- Swivel axis for the front caster of a robot vacuum: fixed in the caster's fork, free to turn in the chassis.
- Datum: the face where fork and chassis meet, + up.
- Fork: acetal, bore 3.94 mm from -4.2 to 0. The stem enters from below and must not work loose.
- Chassis: ABS, plain bore 4.15 mm from 0 to +13.
- A standard DIN 6799 clip, 0.6 mm thick, holds the caster up when the robot is lifted. It sits just above the chassis bore.
- The roller's top comes to -7 beneath the fork.
- Load: up to 10 N sideways at the roller's axle, 16 mm below the datum. The fork's face carries the weight.
- Dust and now and then a damp floor.
- 50,000 a year.

Bending is the load to check: 10 N x 16 mm = 160 N mm where the stem leaves the fork. A 4 mm shank has a section modulus of 6.3 mm³, so it sees 25 MPa. Soft steel is ample, and it can be cold headed from wire with hardly any waste. Zinc plating keeps rust away.

The same 4 mm serves both bores. It is a press fit of 0.06 mm in the fork and turns with 0.15 mm of clearance in the chassis.

The press fit alone won't keep the stem from working loose, since acetal creeps and slackens its grip on a smooth shank. So the first 3 mm above the head carry a straight knurl, rolled to 4.2 mm across, whose ridges bite 0.13 mm deep into the wall of the fork's bore. It ends 1.2 mm below the chassis, so the plain shank still turns in the chassis bore. The model shows the knurl as a plain band of that size.

A head 7 mm across and 1.2 mm thick stops against the fork's underside and stays 1.6 mm above the roller. At the top a rolled groove, 3.2 mm across and 0.65 mm wide, takes the clip. It begins 0.2 mm above the chassis bore, so the caster swivels freely without rattling much. The tip is chamfered to enter the bores.

The model, in build123d:

```python
"""Caster stem, head down. z is measured from the floor: the brief's datum is at z = 25, and STEM_TOP is the top of the chassis bore."""

from build123d import *

STEM_TOP = 38
CUT = Mode.SUBTRACT


def flat(points, r=0):
    """A polygon in XY, with rounded corners."""
    face = Face(Wire.make_polygon(points))
    return face.fillet_2d(r, face.vertices()) if r else face


def rect(x0, x1, y0, y1, r=0):
    return flat([(x0, y0), (x1, y0), (x1, y1), (x0, y1)], r)


def turned(face, half=180, middle=0):
    """An outline in r and z, turned about z to each side of the angle middle."""
    return Solid.revolve(Rot(0, 0, middle - half + 45 * (half == 180)) * (Plane.XZ * face), 2 * half, Axis.Z)


STEM = [(0, 19.6), (3.5, 19.6), (3.5, 20.8), (2.1, 20.8), (2.1, 23.8), (2, 23.8), (2, STEM_TOP + 2.2), (1.7, STEM_TOP + 2.5), (0, STEM_TOP + 2.5)]  # r and z; the straight knurl above the head is drawn plain, 4.2 across its ridges
STEM_GROOVE, STEM_GROOVE_D = (STEM_TOP + 0.2, STEM_TOP + 0.85), 3.2

with BuildPart() as stem:
    add(turned(flat(STEM)))
    add(turned(rect(STEM_GROOVE_D / 2, 3, *STEM_GROOVE)), mode=CUT)  # for a DIN 6799 clip, size 3.2

result = stem.part
```
